In a prosthetic knee, a hydraulic damper's rod eye sits between two aluminium ears, and this part joins them. The ears have a common 8 mm reamed bore and reach from 7.6 to 20 mm either side of the mid-plane. The eye is 15 mm wide and carries a PTFE-lined bush for an 8 mm journal. An M4 tapped hole in one ear meets the bore 13.5 mm from the mid-plane. The frame's cheeks pass 21 mm from the mid-plane on both sides, so nothing may reach them. The damper pushes with up to 11.1 kN, and the eye swings through up to about 120 degrees at each sitting-down. We need 3,000 a year.

The part must be a smooth journal in the middle and stay put in the ears. Double shear is modest: 11,100 N / (2 × 50 mm²) = 111 MPa. Bending is the harder case. If the ears support the pin only at their inner edges, it sees 5,550 N × 3.85 mm / 50.3 mm³ = 425 MPa. That is the kindest case: if they press evenly along their whole width, the lever is 13.8 − 3.75 = 10.05 mm and the stress 1,110 MPa. So it is stainless 420, turned oversize, hardened to about 50 HRC, where it yields at some 1,350 MPa, and ground to 7.99 mm, which also gives the lined bush a hard, fine surface.

At 40 mm long it ends flush with the ears, 1 mm clear of each cheek. A flat 7 mm long and 0.8 mm deep, centred 13.5 mm from the middle, takes the M4 set screw's tip. It stops the pin turning or creeping out, and keeps any burr below the ground surface. The flat lies wholly inside one ear, away from the shear planes. Both ends have 0.4 mm chamfers to enter the reamed bores, and one has a 3 mm blind hole.

CAD program (build123d, mm):

```python
"""Damper pin."""

import math
from typing import NamedTuple
from build123d import *

HEAD_HALF = 20
PIN_D = 8
PIN_PLAY = 0.01
LOCK_Y = 13.5


def outline(*runs):
    """A closed sketch through corners (x, y), rounded corners (x, y, radius) and lists of points, which are splines."""
    with BuildSketch(mode=Mode.PRIVATE) as sketch:
        with BuildLine():
            for run, following in zip(runs, runs[1:] + runs[:1]):
                if isinstance(run, list):
                    Spline(*run)
                a, b = run[-1] if isinstance(run, list) else run[:2], following[0] if isinstance(following, list) else following[:2]
                if a != b:
                    Line(a, b)
        make_face()
        for x, y, radius in (r for r in runs if isinstance(r, tuple) and len(r) == 3):
            fillet(sketch.vertices().sort_by_distance((x, y, 0))[0], radius)
    face = sketch.sketch.face()
    return face if face.normal_at().Z > 0 else -face


def panel(x0, x1, y0, y1, radius=0):
    return outline(*[(x, y, radius) if radius else (x, y) for x, y in ((x0, y0), (x1, y0), (x1, y1), (x0, y1))])


def along_x(sketch, x0, x1):
    """A sketch in (y, z), extruded from x0 to x1."""
    return Solid.extrude(Plane.YZ.offset(x0) * sketch, (x1 - x0, 0, 0))


def aimed(at, way, x_dir=None):
    """A place whose z axis points along way."""
    return Plane(origin=at, x_dir=x_dir, z_dir=way).location


Z = Vector(0, 0, 1)
COARSE = {1.6: 0.35, 2: 0.4, 2.5: 0.45, 3: 0.5, 4: 0.7, 5: 0.8, 6: 1, 8: 1.25, 10: 1.5}
POINT = math.tan(math.radians(20)) / 2  # a 140 degree drill's point, in diameters


class Bore(NamedTuple):
    """A hole from its mouth. kind: "drill", "flat" (flat floor), "ream", "bore" (flat floor, to a fit) or "tap"."""
    at: tuple
    way: Vector
    d: float
    depth: float
    kind: str = "drill"
    through: bool = False
    lead: float = 0  # chamfer or countersink at the mouth
    fine: float = 0  # pitch, if not coarse
    cone: float = 90  # the lead's whole angle; 60 lets a seal in
    square: bool = False  # a tapped hole with a flat floor

    @property
    def pitch(self):
        return self.fine or COARSE[self.d]

    @property
    def pilot(self):
        """Diameter and full depth of the drill that goes first."""
        if self.kind == "tap":
            return round(self.d - self.pitch, 2), self.depth + (0 if self.through else 2 * self.pitch)
        return (round(self.d - 0.2, 1), self.depth + (0 if self.through else 1)) if self.kind == "ream" else (self.d, self.depth)


def turned(profile):
    """A solid of revolution about z from (radius, z) corners."""
    return Solid.revolve(Plane.XZ * outline(*profile), 360, Axis.Z)


def drill(bores):
    for b in bores:
        r, (pilot, deep) = b.d / 2, b.pilot
        tip = 0 if b.through or b.square or b.kind in ("flat", "bore") or b.d > 14 else pilot * POINT
        corners = [(0, 0), (r + b.lead, 0), (r, b.lead / math.tan(math.radians(b.cone / 2))), (r, b.depth), (pilot / 2, b.depth), (pilot / 2, deep), (0, deep + tip)]
        add(aimed(b.at, b.way) * turned(list(dict.fromkeys(corners))), mode=Mode.SUBTRACT)


def stepped(z, *steps):
    """A round body from z upward, in steps (diameter, top, chamfer below, chamfer above)."""
    corners = [(0, z)]
    for d, top, below, over in steps:
        corners += [(d / 2 - below, z), (d / 2, z + below), (d / 2, top - over), (d / 2 - over, top)]
        z = top
    add(turned(list(dict.fromkeys(corners + [(0, z)]))))


def lock_flat(d, z):
    return along_x(panel(-9, 9, z - 3.5, z + 3.5, 3.2), d / 2 - 0.8, d / 2)


with BuildPart() as pin:
    stepped(-HEAD_HALF, (PIN_D - PIN_PLAY, HEAD_HALF, 0.4, 0.4))
    add(lock_flat(PIN_D, -LOCK_Y), mode=Mode.SUBTRACT)
    drill([Bore((0, 0, HEAD_HALF), -Z, 3, 4)])

result = pin.part
```
